In the robot's wrist a small gear sits on each of two cross shafts and meshes with an idler between them. Both gears are the same; design that gear.

Zero is the outer face of the shaft's ball bearing, whose inner ring is 17 mm across. The shaft is 12 mm, with a 3 x 3 key, 12 long and centred at 16. A retaining clip sits at 25. Screw heads 4 mm high stand round the bearing on a 51 circle.

The idler has 37 teeth, module 1.5, 20°, on a centre distance of 47.25, with teeth from 13 to 25.

Peak torque is 7.4 N m, reversing, at up to 1,980 rpm in grease. Key play must not be felt at the tool. Tooth flanks can't be ground here; the pair is cut with 0.18 mm of backlash. 600 a year.

The centre distance fixes 26 teeth: 1.5 × (26 + 37) / 2 = 47.25. That makes 39 mm pitch diameter and 42 outside. Peak tooth force is 7.4 / 0.0195 = 380 N, about 60 MPa at the root over the 12 mm face, so case-hardened 16MnCr5 is chosen for the flanks' wear.

The teeth fill 13 to 25, in line with the idler. Behind them a 26 mm hub carries an M4 set screw at 7 mm, a quarter turn from the keyway. It presses the gear against the shaft and takes up the play. The hub's wall is 7 mm there, so a 6 mm screw disappears in it.

The last 2 mm step down to 17 mm, so the gear touches only the bearing's inner ring. Clip and bearing then locate it.

The gear is turned, hobbed, broached, tapped and hardened. The bore is ground last, to 12.02 mm, for a sliding fit.

The model, in CadQuery:

```python
"""Wrist spur. Levels are counted from the wrist's centre: the bearing's outer face, zero in the brief, lies at 78."""

import math
import cadquery as cq

LEAD_IN = 0.5
SLIP_FIT = 0.02
KEYS = {12: (3, 1.8, 1.4)}
PRESSURE_ANGLE = 20
BACKLASH = {"wrist spur": 0.18}


def polar(radius, angle):
    return radius * math.cos(math.radians(angle)), radius * math.sin(math.radians(angle))


def flipped(points):
    return [(u, -v) for u, v in reversed(points)]


def half_gap(module, teeth, radius, backlash):
    """Half the angle of an involute tooth gap at a radius, in radians."""
    pitch = module * teeth / 2
    base = pitch * math.cos(math.radians(PRESSURE_ANGLE))
    roll = [math.acos(min(base / r, 1)) for r in (radius, pitch)]
    return (math.pi * module + backlash) / (4 * pitch) + math.tan(roll[0]) - roll[0] - math.tan(roll[1]) + roll[1]


m, teeth, backlash = 1.5, 26, BACKLASH["wrist spur"]
(shoulder, bottom, _), (hub, hub_start, _), (outside, start, end) = (17, 78, 80), (26, 80, 91), (42, 91, 103)
bore = 12
lock = (85, 4)  # level and size of the set screw

# Turned blank
r = (bore + SLIP_FIT) / 2
profile = [
    (r + LEAD_IN, bottom),
    (shoulder / 2 - LEAD_IN, bottom),
    (shoulder / 2, bottom + LEAD_IN),
    (shoulder / 2, hub_start),
    (hub / 2 - LEAD_IN, hub_start),
    (hub / 2, hub_start + LEAD_IN),
    (hub / 2, start),
    (outside / 2 - LEAD_IN, start),
    (outside / 2, start + LEAD_IN),
    (outside / 2, end - LEAD_IN),
    (outside / 2 - LEAD_IN, end),
    (r + LEAD_IN, end),
    (r, end - LEAD_IN),
    (r, bottom + LEAD_IN),
]
blank = cq.Workplane("XZ").polyline(profile).close().revolve(360, (0, 0, 0), (0, 1, 0))

# Tooth gaps
pitch = m * teeth / 2
root, tip = pitch - 1.25 * m, pitch + 1.1 * m
foot = max(root + 0.3 * m, pitch * math.cos(math.radians(PRESSURE_ANGLE)))
flank = [polar(r, math.degrees(half_gap(m, teeth, r, backlash))) for r in (foot + (tip - foot) * k / 4 for k in range(5))]
corner = (root, flank[0][1] - 0.18 * m)
other_flank = flipped(flank)
gap = (
    cq.Workplane("XY", origin=(0, 0, start))
    .moveTo(*flank[0])
    .spline(flank[1:], includeCurrent=True)
    .lineTo(*other_flank[0])
    .spline(other_flank[1:], includeCurrent=True)
    .lineTo(corner[0], -corner[1])
    .lineTo(*corner)
    .close()
    .extrude(end - start)
)
gaps = (
    cq.Workplane("XY")
    .polarArray(0, 180 / teeth, 360, teeth)
    .eachpoint(lambda loc: gap.val().moved(loc))
)

# The keyway and the set screw's hole
width, _, depth = KEYS[bore]
keyway = cq.Workplane("XY", origin=(0, 0, bottom)).box(
    bore / 2 + depth, width, end - bottom, centered=(False, True, False)
)
screw_hole = cq.Workplane("XZ").center(0, lock[0]).circle(lock[1] / 2).extrude(-(hub / 2 + 1))

result = blank.cut(gaps).cut(keyway).cut(screw_hole)
```
